This part fixes a wall lamp to masonry or timber and carries everything else. Datum: lamp axis on the wall surface, x down, z out of the wall, angles from x towards y. 2,000 a year, for dry rooms.

- Four 4.8 mm wall screws, in a 40 mm square about the axis.
- The house cable enters on the axis, through a grommet for a 12 mm hole.
- A cup-shaped canopy, 42 mm inside radius, fits over the part and must be centred by it. Its inside is straight up to z = 17. Three radial M3 screws hold it, at z = 10 and at 14°, 134° and 254°.
- A terminal block is held by two M3 screws at (±5, 20). The part is earthed by an M3 screw.
- Worst load: 110 N downwards, 270 mm from the wall, entering through the canopy screws.

The load acts 260 mm in front of the canopy screws: 110 × 0.26 = 29 N·m. Shared by three screws on a 42 mm radius, it puts about 450 N on the worst one, parallel to the lamp's axis.

I laser cut a 78 mm disc from 3 mm S235 steel and bend up three ears, 16 mm wide and 16 mm high, to meet the screws. At an ear's root the force acts about 8 mm out: 450 × 8 / 24 mm³ = 150 MPa, against a yield of 235. In 2 mm sheet it would be 340. The 3 mm also gives the M3 threads six pitches.

Relief slots 3 mm wide run 1.5 mm past each bend, so that it does not tear the disc. The ears are milled to a radius of 41.85 mm, which centres the canopy with 0.15 mm of play and lets its screws pull the skirt onto a matching curve. Zinc plating protects the steel and still conducts at the earth screw.

CAD program (FreeCAD, mm):

```python
"""Wall plate. A disc with three upturned ears, rounded so that they centre the canopy and its screws clamp its skirt on them."""

import math

import FreeCAD as App
import Part
from FreeCAD import Vector

SKIRT_SCREW_Z, SKIRT_SCREW_AT = 10, 16
PLATE_D, PLATE_T, BEND_R, RELIEF_W, RELIEF_L = 78, 3, 3, 3, 1.5
EAR_COUNT, EAR_W, EAR_H, EAR_OUT, EAR_R = 3, 16, 16, 41.8, 41.85
WALL_PITCH, WALL_HOLE_D, GROMMET_D = 40, 5.5, 12  # four wall screws in a square, beside the house cable's run
BLOCK_Y = 20
POLE_PITCH = 10
PLATE_EARTH = (0, -25)
EARS = [270 - SKIRT_SCREW_AT + i * 360 / EAR_COUNT for i in range(EAR_COUNT)]
BLOCK_SCREWS = [(x, BLOCK_Y) for x in (-POLE_PITCH / 2, POLE_PITCH / 2)]

bend = EAR_OUT - PLATE_T - BEND_R


def ear_point(x, z):
    return Vector(x, -EAR_W / 2, z)


def bend_arc(r):
    z = BEND_R + PLATE_T
    d = r * math.sqrt(0.5)
    return Part.Arc(ear_point(bend, z - r), ear_point(bend + d, z - d), ear_point(bend + r, z)).toShape()


outline = [
    bend_arc(BEND_R + PLATE_T),
    *Part.makePolygon([
        ear_point(EAR_OUT, BEND_R + PLATE_T),
        ear_point(EAR_OUT, EAR_H),
        ear_point(EAR_OUT - PLATE_T, EAR_H),
        ear_point(EAR_OUT - PLATE_T, BEND_R + PLATE_T),
    ]).Edges,
    bend_arc(BEND_R),
    *Part.makePolygon([
        ear_point(bend, PLATE_T),
        ear_point(bend - RELIEF_L, PLATE_T),
        ear_point(bend - RELIEF_L, 0),
        ear_point(bend, 0),
    ]).Edges,
]
ear = Part.Face(Part.Wire(outline)).extrude(Vector(0, EAR_W, 0))
ear = ear.cut(Part.makeCylinder(3 / 2, 2 * PLATE_T, Vector(EAR_OUT, 0, SKIRT_SCREW_Z), Vector(-1, 0, 0)))

relief = Part.makeBox(
    EAR_H, EAR_W + 2 * RELIEF_W, PLATE_T, Vector(bend - RELIEF_L, -EAR_W / 2 - RELIEF_W, 0)
)
holes = [(0, 0, GROMMET_D)]
holes += [(x, y, WALL_HOLE_D) for x in (-WALL_PITCH / 2, WALL_PITCH / 2) for y in (-WALL_PITCH / 2, WALL_PITCH / 2)]
holes += [(x, y, 3) for x, y in [*BLOCK_SCREWS, PLATE_EARTH]]

part = Part.makeCylinder(PLATE_D / 2, PLATE_T)
for angle in EARS:
    part = part.cut(relief.rotated(Vector(0, 0, 0), Vector(0, 0, 1), angle))
for x, y, d in holes:
    part = part.cut(Part.makeCylinder(d / 2, PLATE_T + 2, Vector(x, y, -1)))
for angle in EARS:
    part = part.fuse(ear.rotated(Vector(0, 0, 0), Vector(0, 0, 1), angle))

result = part.common(Part.makeCylinder(EAR_R, EAR_H)).removeSplitter()
Part.show(result)
```
